Between a handle and a switch we need a connecting rod that a fitter can lengthen or shorten in place by at least 7 mm each way, without taking anything apart.

The datum is the centre of the lower nut, an M10 right-hand block 8 mm thick, captive in a fork. The upper nut is the same but left-hand, captive in a link with its centre 117 mm higher. A lock nut and two thin collars go on above the fork's top, at 7 mm; together they need about 22 mm. A left-hand lock nut, 8.4 mm high, tightens up against the link's foot at 104 mm. There is 25 mm free beyond each captive nut.

The link is hooked, so the worst force of 960 N, push or pull, acts along a line that passes 45 mm beside the rod just under the upper lock nut. One per switch, 20,000 a year.

Opposite threads make the rod a turnbuckle: at 1.5 mm pitch, each turn changes the length by 3 mm while both nuts stay captive.

Bending decides the steel. The offset force gives 960 × 45 = 43 N·m, and the M10 thread has a section modulus of about 62 mm³, so the stress is 700 MPa. Mild steel would bend. Hardened and tempered 42CrMo4 yields at about 940 MPa.

The rod is 137 mm long, cut from straightened 10 mm wire. It passes the lower nut by 7 mm and the upper by 5 mm. Lengthening by 8 mm uses 4 mm at each end, so both nuts are still fully engaged. The lower thread is 61 mm long and the upper 58 mm, which leaves room for the lock nuts and collars. In the plain 18 mm between them, two milled flats, 8 mm apart and 9 mm long, take a spanner.

The part in OpenSCAD (millimetres):

```openscad
// Rod, upright. z = 0 is its lower end, 11 mm below the centre of the lower nut.

$fn = 96;

ROD_D = 10;
ROD_L = 137;
PLAIN_FROM = 61;
PLAIN_TO = 79;
FLAT_L = 9;
FLAT_AF = 8;  // the flats are milled, not pressed
CHAMFER = 0.8;

module rod() {
    rotate_extrude()
        polygon([
            [0, 0],
            [ROD_D / 2 - CHAMFER, 0],
            [ROD_D / 2, CHAMFER],
            [ROD_D / 2, ROD_L - CHAMFER],
            [ROD_D / 2 - CHAMFER, ROD_L],
            [0, ROD_L]
        ]);
}

difference() {
    rod();
    for (side = [-1, 1])
        translate([side * (FLAT_AF + ROD_D) / 2, 0, (PLAIN_FROM + PLAIN_TO) / 2])
            cube([ROD_D, ROD_D, FLAT_L], center = true);
}
```
